- The deck of a small quadcopter: it clamps four arm roots from above and carries the circuit boards.
- All positions are from the craft's centre, in mm.
- Arms run out below it on the diagonals. Each pushes up with about 17 N where the plate ends, 28.5 mm out.
- M3 screws come up through the arms at (±15.6, ±15.6) and must find their thread in or on this plate.
- M2 screws pass through at (±10, ±10) for the boards, and at (±10.5, ±26.5) into 4 mm posts that stand on top.
- A second board pattern needs M2 holes on the x and y axes, 18 mm out. Below those four points the space is open.
- Every gram counts. It must survive crashes without splintering.
- 500 a year are needed.

Sixteen hole positions fix most of this plate, so the outline follows them and leaves out the rest. It is milled from 1.5 mm 7075-T6 sheet and anodised.

In 1.5 mm an M3 thread would have only three turns. The four root holes are therefore 4.2 mm, for steel press nuts that give the screws a longer thread.

The corners reach out along the arms to 28.5 mm and press on them there. That keeps the arms' free length short.

The second board pattern sits on four small ears, on the x and y axes. They leave at least about 1.2 mm of metal round their 2.2 mm holes. That is enough for light boards, but an ear can bend in a hard crash. Between ears and corners the edge is cut back to save mass.

The part in build123d (millimetres):

```python
"""Middle plate."""

import math
from build123d import *

CORNERS = [(-1, 1), (-1, -1), (1, 1), (1, -1)]  # signs of x and y in the four quarters
PLATE_T = 1.5
M2_CLEAR = 2.2
PRESS_NUT_HOLE = 4.2
POST_X = 10.5
POST_Y = 26.5
STACK_XY = 10  # 20 x 20 board pattern
WHOOP_R = 18  # 25.5 x 25.5 board pattern, turned by 45 degrees
ROOT_XY = 15.6
POST_LOBE = [(8, 32.5, 2.5), (8, 16.5, 4)]
PLATE_END = [(20.6, 14.8, 2), (23, 17.2, 1)]
MIDDLE_OUTLINE = [(22.5, 0, 2.5), (17, 4.2, 2), (17, 10, 3), (19.4, 12.4, 3), *PLATE_END, POST_LOBE[0], (8, 17, 2.5), (3.6, 17, 1.5), (0, 22, 2.4)]


def outline(corners):
    """A face from corners (x, y, radius)."""
    points = [Vector(x, y) for x, y, _ in corners]
    runs = []
    for k, (at, (*_, radius)) in enumerate(zip(points, corners)):
        back, on = (points[k - 1] - at).normalized(), (points[(k + 1) % len(points)] - at).normalized()
        half = math.acos(back.dot(on)) / 2
        reach = radius / math.tan(half)
        runs.append((at + back * reach, at + (back + on).normalized() * (radius / math.sin(half) - radius), at + on * reach, radius))
    edges = []
    for k, (start, middle, end, radius) in enumerate(runs):
        edges.append(Edge.make_line(runs[k - 1][2], start))
        if radius:
            edges.append(Edge.make_three_point_arc(start, middle, end))
    face = Face(Wire(edges))
    return face if face.normal_at().Z > 0 else -face


def all_round(quarter):
    """The corners of one quarter, mirrored about both axes."""
    half = quarter + [(-x, y, r) for x, y, r in reversed(quarter) if x]
    return half + [(x, -y, r) for x, y, r in reversed(half) if y]


def four(x, y):
    return [(sx * x, sy * y) for sx, sy in CORNERS]


with BuildPart() as plate:
    with BuildSketch():
        add(outline(all_round(MIDDLE_OUTLINE)))
    extrude(amount=PLATE_T)
    with Locations(*four(STACK_XY, STACK_XY), *four(POST_X, POST_Y)):
        Hole(M2_CLEAR / 2)
    with PolarLocations(WHOOP_R, 4):
        Hole(M2_CLEAR / 2)
    with Locations(*four(ROOT_XY, ROOT_XY)):
        Hole(PRESS_NUT_HOLE / 2)

result = plate.part
```
